Design the fixed part of a stockpot's tap. It takes stock from a level pipe, houses the turning plug and pours downward. Datum: where the plug's upright axis crosses the waterway.

The pipe's end is 45 mm toward the pot, 32.5 mm outside, with a 31 mm parallel socket 18 mm deep. The plug is phosphor bronze, a cone of 1:7 on the diameter, 23 mm across at 33 mm up and ending 20.5 mm down. Its port is a slot 8 mm wide and 20 mm high. It sinks by up to 2.5 mm with wear. A flat 23 mm washer, pressed up with 40 N, turns against your underside at 23 mm down.

The range's top is 48 mm down, and its edge may lie 12 mm beyond the plug's axis; the stream must clear it. Someone may lean on the lever with 150 N, 60 mm out. The body carries hot food, so no lead. We need 300 a year.

Seat and plug must grow alike at 100 °C, so the body is the plug's own alloy, phosphor bronze without lead. A curved waterway inside a curved outside calls for casting, and 300 a year suits sand. The mould parts in the plane of the spout, and one core forms the passage.

The passage narrows from 22 mm at the inlet to an oval 11 x 20 mm at the seat, then opens to a 16 mm spout. Every section is larger than the port, so the plug alone sets the flow. The spout's mouth is 53 mm out and 38 mm down, clear of the range's edge and above its top.

The seat is bored at 1:7 and lapped with its plug. Its lowest 3 mm is opened to 16.5 mm, so the sinking cone wears no ledge. About 5 mm of wall surrounds it at the waterway's level. The underside is faced for the washer.

A 30.9 mm spigot, 15 mm long, enters the pipe with 0.05 mm a side for soft solder.

CAD program (CadQuery, mm):

```python
"""Tap body. The origin is where the plug's axis meets the waterway."""

from math import cos, radians, sin
import cadquery as cq

PIPE_D = 32.5
PIPE_REACH = 236
TAP_REACH = 281
SOCKET_D, SOCKET_L, SOLDER_GAP = 31, 15, 0.05  # the pipe's socket, as far as the spigot enters it, and the gap a side
JOINT_Y, SPIGOT_D = TAP_REACH - PIPE_REACH, SOCKET_D - 2 * SOLDER_GAP
BARREL_TOP, BARREL_SHOULDER, BARREL_BOTTOM = 33, 28, -23
BARREL_LIP_D, BARREL_D, BARREL_FOOT_D = 25, 32.5, 26
BARREL_LINES, LINE_DEPTH = (-17, 0, 21), 0.4
SPOUT_START, SPOUT_BEND, SPOUT_D, MOUTH_EDGE = 15, 38, 24, 2
INLET_BORE, SPOUT_BORE, WAY_W, WAY_H = 22, 16, 11, 20  # the waterway, oval at the seat
PLUG_D = 23
TAPER, TAKE_UP = 1 / 7, 2.5  # one cone for plug and seat, lapped together, with room for the plug to sink
BREAK = 0.5
CONE_END = BARREL_BOTTOM + TAKE_UP
RUN_OUT_D, RUN_OUT_Z = 16.5, CONE_END + 0.5  # the seat ends above the cone's end, so that wear leaves no ledge


def turned(points):
    """A body of revolution about z, from (radius, z) corners."""
    return cq.Workplane("YZ").polyline(points).close().revolve(360, (0, 0), (0, 1))


def seat_r(z):
    return (PLUG_D - (BARREL_TOP - z) * TAPER) / 2


def barrel_r(z):
    return (BARREL_FOOT_D + (BARREL_D - BARREL_FOOT_D) * (z - BARREL_BOTTOM) / (BARREL_SHOULDER - BARREL_BOTTOM)) / 2


def incised(radius, z):
    """The three corners of a fine incised line at height z."""
    return [(radius, z - LINE_DEPTH), (radius - LINE_DEPTH, z), (radius, z + LINE_DEPTH)]


def across(y):
    """A plane across the waterway, y toward the pot from the plug's axis."""
    return cq.Plane(origin=(0, y, 0), xDir=(1, 0, 0), normal=(0, -1, 0))


def round_bend(angle):
    """A plane across the spout, so many degrees round its bend."""
    a = radians(angle)
    return cq.Plane(
        origin=(0, -SPOUT_START - SPOUT_BEND * sin(a), SPOUT_BEND * (cos(a) - 1)),
        xDir=(1, 0, 0),
        normal=(0, -cos(a), -sin(a)),
    )


def duct(rows):
    """A smooth body through rows of (plane, width, height, fullness): 2 is an ellipse, 1 a diamond."""
    ways = [(cos(radians(a)), sin(radians(a))) for a in range(90, 450, 15)]
    sections = []
    for plane, w, h, n in rows:
        points = []
        for c, s in ways:
            size = 2 * (abs(c) ** n + abs(s) ** n) ** (1 / n)
            points.append((w * c / size, h * s / size))
        sections.append(cq.Workplane(plane).spline(points, periodic=True, makeWire=True).val())
    return cq.Workplane(obj=cq.Solid.makeLoft(sections))


BARREL_FLANK = [(BARREL_FOOT_D / 2, BARREL_BOTTOM), *[p for z in BARREL_LINES for p in incised(barrel_r(z), z)], (BARREL_D / 2, BARREL_SHOULDER)]
INLET = [(across(JOINT_Y), PIPE_D, PIPE_D, 2), (across(30), 29, 30.5, 1.8), (across(18), 26.5, 29.5, 1.5), (across(5), 25, 29, 1.3)]
SPOUT = [(across(-5), 26, 29, 1.3), (round_bend(0), 26, 28.5, 1.35), (round_bend(18), 25.5, 27.5, 1.55), (round_bend(36), 25, 26, 1.8),
         *[(round_bend(a), SPOUT_D, SPOUT_D, 2) for a in (54, 72, 90)]]
WATERWAY = [*[(across(y), INLET_BORE, INLET_BORE, 2) for y in (JOINT_Y + SOCKET_L, JOINT_Y)], (across(30), 17, 21, 2),
            *[(across(y), WAY_W, WAY_H, 2) for y in (12, 0, -12)], (round_bend(18), 14, 18, 2),
            *[(round_bend(a), SPOUT_BORE, SPOUT_BORE, 2) for a in (36, 54, 72, 90)]]

barrel = turned([(0, BARREL_BOTTOM), *BARREL_FLANK, (BARREL_LIP_D / 2, BARREL_TOP), (0, BARREL_TOP)])
spigot = cq.Workplane(across(JOINT_Y)).circle(SPIGOT_D / 2).extrude(-SOCKET_L)
seat = turned([
    (0, BARREL_BOTTOM),
    (RUN_OUT_D / 2, BARREL_BOTTOM),
    (RUN_OUT_D / 2, RUN_OUT_Z),
    (seat_r(RUN_OUT_Z), RUN_OUT_Z),
    (seat_r(BARREL_TOP), BARREL_TOP),
    (0, BARREL_TOP),
])

body = barrel.union(duct(INLET)).union(duct(SPOUT)).union(spigot)
body = body.faces(">Y").edges().chamfer(BREAK)
body = body.faces("<Z").edges().fillet(MOUTH_EDGE)

result = body.cut(duct(WATERWAY)).cut(seat)
```
